Six push buttons for a toy's handset, 200,000 sets a year, have to close contacts on a circuit board and spring back. With the board's upper face as zero, the case's outside lies 7 mm up. It has 8.6 mm holes at x 5 and −7, y 33.5, and at x −0.5, y −18 and −32, and 5.1 mm holes at x −6.5, y ±5. Each button carries a carbon pill, 3 mm across and 0.5 thick, and should travel 1 mm. Battery tags are soldered through 1.9 mm holes at x −5.8 and 4.8, y ±24.9, and stand 1.5 mm proud. Two 2 mm pegs in the case, at x −1, y 20 and −9, end 0.7 mm above the board.

Six separate buttons with springs would be slow to fit by hand, so all six are one piece of silicone, pressed and cured on to the pills. The keys are 8 and 4.5 mm across, 0.3 mm clear of their holes all round, and 9.5 mm high, so they stand 2.5 mm out of the case.

Each key sits on a sloping web about 0.7 mm thick, which folds when pressed and springs back. The pill hangs 1 mm above the board, which sets the travel.

A mat 0.8 mm thick joins the keys, but it must not ride up on the soldered tags. I reduce it to a ring round each key and one strap 4 mm wide at x = −1. The strap passes between the tags and clears the nearest hole by almost 2 mm, and the rings clear theirs by 1.1 mm. The two pegs press on it with 0.1 mm of squeeze and hold the pad flat on the board.

A full press has to drive out about two thirds of the air under a key, and a ring that lay flat on the board all round would shut it in. The key would feel stiff, and once air had been forced out under the ring, suction would hold the key down. So each ring has two grooves across its underside, 2 mm wide and 0.3 mm deep, from the hollow under the key to the ring's open edge. Under the keys at y −18 and −32 they run along x, and under the other four along y, because the other way the strap or the next ring would stop them. The ring keeps 0.5 mm of silicone above each groove.

The model, in build123d:

```python
"""Keypad."""

from build123d import *

KEYS = [((5, 33.5), 8), ((-7, 33.5), 8), ((-0.5, -18), 8), ((-0.5, -32), 8), ((-6.5, 5), 4.5), ((-6.5, -5), 4.5)]  # drive, steer and trim
KEY_H = 9.5
MAT_T = 0.8
STRAP_X = -1
STRAP_W = 4
VENT_W, VENT_H = 2, 0.3
VENT_TURNS = (90, 90, 0, 0, 90, 90)  # for each key, the way that strap and next ring leave open
PILL_D, PILL_T, KEY_TRAVEL = 3, 0.5, 1


def spun(profile, at=(0, 0)):
    """A round body about an upright axis, from its outline (r, z)."""
    with BuildPart() as body:
        with BuildSketch(Plane.XZ):
            Polygon((0, profile[0][1]), *profile, (0, profile[-1][1]), align=None)
        revolve(axis=Axis.Z)
    return Pos(*at) * body.part


def make_carbon_pill():
    with BuildPart() as pill:
        Cylinder(PILL_D / 2, PILL_T, align=(Align.CENTER, Align.CENTER, Align.MIN))
    return pill.part


ends = [y for (_, y), _ in KEYS]
with BuildPart() as keypad:
    with BuildSketch():
        for at, d in KEYS:
            with Locations(at):
                Circle(d / 2 + 2.6)
        with Locations((STRAP_X, (min(ends) + max(ends)) / 2)):
            Rectangle(STRAP_W, max(ends) - min(ends))
    extrude(amount=MAT_T)
    add([spun([(d / 2 + 1.8, MAT_T), (d / 2, 2.3), (d / 2 - 0.05, KEY_H - 0.6), (d / 2 - 0.7, KEY_H)], at) for at, d in KEYS])
    add([spun([(d / 2 + 1.7, 0), (d / 2 - 0.2, 1.6), (2, 1.6), (1.9, KEY_TRAVEL + 0.2)], at) for at, d in KEYS], mode=Mode.SUBTRACT)  # the webs that spring back
    with Locations(*[(*at, KEY_TRAVEL) for at, _ in KEYS]):
        add(make_carbon_pill(), mode=Mode.SUBTRACT)
    for (at, d), turn in zip(KEYS, VENT_TURNS):  # air grooves under the rings, to just past their edges
        with Locations((*at, 0)):
            Box(d + 5.4, VENT_W, 2 * VENT_H, rotation=(0, 0, turn), mode=Mode.SUBTRACT)

result = keypad.part
```
